An 11 kg battery pack stands in a patrol robot between two upright steel walls. It is lowered in from above by its handle and must not knock against the walls when the robot brakes. Soft stops on the walls prevent that.

- Pack: 200 mm fore and aft, 330 mm wide, 220 mm high, with edges rounded to 5 mm.
- Walls: 208 mm apart, with the pack midway.
- Two stops on each wall. Heights count from the pack's underside; the wall is free for them from 0 to 31 mm and from 111 to 139 mm, and 145 mm to each side of the centre line.
- Play left between pack and stops: 0.5 to 1.5 mm at each wall.
- Load: braking at 0.9 g, 97 N on the two stops of one wall.
- Damp air, outdoor temperatures.
- 480 a year.

The gap at each wall is (208 − 200) / 2 = 4 mm. A 3 mm strip leaves 1 mm, enough to lower the pack without scraping and too little for it to gather speed. I choose solid EPDM, which stands damp and cold. Foam would flatten under repeated knocks and let the play grow.

The strip is 240 mm long and 20 mm wide. That fits the narrower free band of 28 mm with room for placing by hand, and stays on the flat of the pack, clear of its rounded edges. Two strips offer 9,600 mm², so braking presses them with only 0.01 MPa. The corners are rounded to 3 mm, since a sharp corner is where a bonded strip starts to peel. A steel-rule die cuts the whole outline from sheet in one stroke, and one shape serves all four places.

The model, in CadQuery:

```python
"""Battery cushion."""

import cadquery as cq

CUSHION = (240, 20, 3)

long, wide, thick = CUSHION
result = (
    cq.Workplane("XY")
    .box(long, wide, thick, centered=(True, True, False))
    .edges("|Z")
    .fillet(3)
)
```
